The rotating iron core of a small two-pole motor is 30 mm long. It is built from 59 of these sheets and one end sheet, which has holes to take whatever links the stack.

- Magnet faces: radius 14.55 mm; the gap should be 0.3 to 0.6 mm.
- Flux: 0.34 mWb a pole, over 120°.
- Shaft: solid steel with a knurl of 8.1 mm over the crests, which carries 0.53 Nm.
- Commutator: ten bars, so ten coils. Each coil has 34 turns of 0.45 mm wire, and every slot holds two coil sides. The wire is laid in from outside.
- The stack must hold together from the press to the shaft, with no separate fasteners.
- The field in the iron reverses about 5,000 times a minute, so losses count.
- Needed: 11.8 million a year.

At nearly twelve million a year only a progressive die makes sense, with strip 0.5 mm thick to limit eddy currents. The material is cold-rolled steel DC01. At some 15 W/kg the core's 64 g lose about 1 W of the 43 W that the motor takes; electrical steel M800-50A would save only about half of that.

The core is 28 mm across, for a gap of 0.55 mm. Ten teeth with parallel sides are 2 mm wide. About 3.3 of them lie under a pole, so they carry 0.34 mWb / (3.3 x 2 x 30 mm²) = 1.7 T. At 1.8 mm they would pass 1.8 T and saturate. The slots go down to 5.9 mm from the axis. That leaves little iron round the 8 mm bore, but the steel shaft carries flux too. The slot mouths are 1.6 mm wide, over three times the wire.

Five half-sheared pegs link each sheet to the next. They are 1.02 mm across in pits of 1.00 mm, and 0.25 mm deep. They sit in line with teeth, 5.4 mm from the axis, and leave 0.9 mm to the bore. They only hold the stack until it is pressed on the knurl, which takes the torque.

CAD program (FreeCAD, mm):

```python
"""Lamination."""

import FreeCAD as App
import Part
from FreeCAD import Vector
from math import asin, cos, radians, sin, tan

SLOTS = 10
CORE_D = 28
CORE_BORE = 8
LAMINATION_T = 0.5
TOOTH, SLOT_ROOT, SLOT_TOP, SLOT_MOUTH = 2, 5.9, 13.1, 1.6
LINK_R, LINK_D, LINK_H, LINKS, LINK_GRIP = 5.4, 1, 0.25, 5, 0.02  # a peg is LINK_GRIP larger than the pit or hole that it is pressed into


def slot_section():
    """One winding slot on +X, between teeth with parallel sides."""
    half = radians(180 / SLOTS)
    apex = (TOOTH / 2) / sin(half)
    root_y = (SLOT_ROOT - apex) * tan(half)
    top_angle = half - asin(TOOTH / 2 / SLOT_TOP)
    top_x, top_y = SLOT_TOP * cos(top_angle), SLOT_TOP * sin(top_angle)
    mouth = Part.makeBox(
        2, SLOT_MOUTH, LAMINATION_T, Vector(CORE_D / 2 - 1.8, -SLOT_MOUTH / 2, 0)
    )
    a = Vector(SLOT_ROOT, -root_y, 0)
    b = Vector(top_x, -top_y, 0)
    c = Vector(top_x, top_y, 0)
    d = Vector(SLOT_ROOT, root_y, 0)
    outline = Part.Wire(
        [
            Part.LineSegment(a, b).toShape(),
            Part.Arc(b, Vector(SLOT_TOP, 0, 0), c).toShape(),
            Part.LineSegment(c, d).toShape(),
            Part.LineSegment(d, a).toShape(),
        ]
    )
    slot = Part.Face(outline).extrude(Vector(0, 0, LAMINATION_T))
    upright = [
        e for e in slot.Edges
        if abs(e.Vertexes[0].Z - e.Vertexes[-1].Z) > LAMINATION_T / 2
    ]
    return slot.makeFillet(0.9, upright).fuse(mouth).removeSplitter()


def links(z, d):
    angles = [radians(180 / SLOTS + i * 360 / LINKS) for i in range(LINKS)]
    return [
        Part.makeCylinder(d / 2, LINK_H, Vector(LINK_R * cos(a), LINK_R * sin(a), z))
        for a in angles
    ]


core = Part.makeCylinder(CORE_D / 2, LAMINATION_T).cut(
    Part.makeCylinder(CORE_BORE / 2, LAMINATION_T)
)
slot = slot_section()
for i in range(SLOTS):
    core = core.cut(slot.rotated(Vector(0, 0, 0), Vector(0, 0, 1), i * 360 / SLOTS))

# half-sheared pegs and their pits link the stack
result = core.multiFuse(links(LAMINATION_T, LINK_D + LINK_GRIP)).cut(links(0, LINK_D))
result = result.removeSplitter()
Part.show(result)
```
